A hot vacuum chamber stands on four feet on the thin sheet deck of a cabinet. Two beams under the deck, one per pair of feet, carry it across to the cabinet's sides.

- Room under the deck: 912.2 mm between its side walls and 34.2 mm down to their lips. The lips are 25 mm wide and rest on the cabinet's sides. The bends have 0.9 mm inside radius.
- The beam enters through a gap 53 mm wide near the deck's corners, then slides into place. The side lips end 78 mm from the deck's front edge, and the front beam's middle stands 75 mm from it, so its front leg stays in the gap.
- The feet stand 330 mm to each side of the middle, held from below by M10 bolts with 30 mm washers that need a flat seat.
- As the chamber heats, each bolt shifts 1.4 mm.
- Worst load, estimated with full shelves and the door open: 1.3 kN on one foot and 0.8 kN on the other.
- Quantity: 300 a year.

Only 34 mm of height is free, so the beam is a channel that uses all of it, folded from 1.9 mm steel HC340LA. It is welded under the deck and powder coated with the cabinet.

Loaded, its legs rest on the deck's lips, except the front beam's front leg: that one stands in the gap, and only the deck's side walls can hold it, 126 mm from the feet. With the door open the front beam bears the worst load, so the sum is taken from the walls. The worse end bears about 1.23 kN, and 1.23 kN x 126 mm = 155 N·m. On 965 mm³ at the bolt's hole that is 161 MPa in the beam alone. DC01 may yield from 140 MPa, so a beam of it would be too weak; the deck's sheet helps, but too little to give a margin. HC340LA yields from 340 MPa, 2.1 times the stress, and still folds round an inside radius of 1.9 mm. Both legs are welded to the side walls at their ends, so that the leg in the gap is held too. A load test should confirm it.

At 40 mm wide it passes the 53 mm gap, and its back keeps 32 mm flat for the 30 mm washers. The 14 mm holes give an M10 bolt 2 mm each way for its 1.4 mm shift. Back and lower corners are cut back 2 mm at the ends to clear the deck's bends.

The model, in FreeCAD:

```python
"""Deck beam. Carries two of the chamber's standoffs across to the sides."""

import FreeCAD as App
import Part
from FreeCAD import Vector
import math

GA20 = 0.91
GA14 = 1.9
SEAM = 0.5
SNIPE = 2  # cut from a corner that lies in another piece's bend


def grid(xs, ys):
    return [(x, y) for x in xs for y in ys]


def pair(half):
    return (-half, half)


CAB_W = 914
BEAM_W = 40
BEAM_H = 34
STANDOFF_X = 330
STANDOFF_BOLT = 10
STANDOFF_HOLE = STANDOFF_BOLT + 4


def channel(w, length, depth, t, short=0):
    """A channel along y, its back on z = 0 and its legs down. The back may stop short of their ends."""
    y = short - length / 2
    flat = w / 2 - 2 * t  # half the back's width between its bends

    def bend(side, r):
        """Quarter circle from the leg up to the back."""
        d = r * math.sqrt(0.5)
        return Part.Arc(
            Vector(side * (flat + r), y, -2 * t),
            Vector(side * (flat + d), y, -2 * t + d),
            Vector(side * flat, y, -2 * t + r),
        ).toShape()

    profile = Part.Wire([
        bend(1, 2 * t),
        Part.makeLine(Vector(flat, y, 0), Vector(-flat, y, 0)),
        bend(-1, 2 * t),
        Part.makeLine(Vector(-w / 2, y, -2 * t), Vector(t - w / 2, y, -2 * t)),
        bend(-1, t),
        Part.makeLine(Vector(-flat, y, -t), Vector(flat, y, -t)),
        bend(1, t),
        Part.makeLine(Vector(w / 2 - t, y, -2 * t), Vector(w / 2, y, -2 * t)),
    ])
    back = Part.Face(profile).extrude(Vector(0, length - 2 * short, 0))

    legs = [
        Part.makeBox(t, length, depth - 2 * t, Vector(x, -length / 2, -depth))
        for x in (-w / 2, w / 2 - t)
    ]
    return back.multiFuse(legs).removeSplitter()


def strut(w, room, depth, t, short=SNIPE):
    """A channel whose legs are welded between two walls, clear of their bends."""
    section = channel(w, room - SEAM, depth, t, short)
    # the lower edges across the ends of the legs
    ends = [
        e for e in section.Edges
        if abs(e.CenterOfMass.z + depth) < 0.01 and abs(e.CenterOfMass.y) > 1
    ]
    return section.makeChamfer(SNIPE, ends)


def holes(d, points, depth=8):
    """Drills along z, to subtract: depth is shared out to both sides of each point."""
    return Part.makeCompound([Part.makeCylinder(d / 2, depth, Vector(x, y, -depth / 2)) for x, y in points])


# steel HC340LA; both legs are welded to the deck's side walls at their ends
beam = strut(BEAM_W, CAB_W - 2 * GA20, BEAM_H, GA14)
beam = beam.cut(holes(STANDOFF_HOLE, grid((0,), pair(STANDOFF_X))))

result = beam
Part.show(result)
```
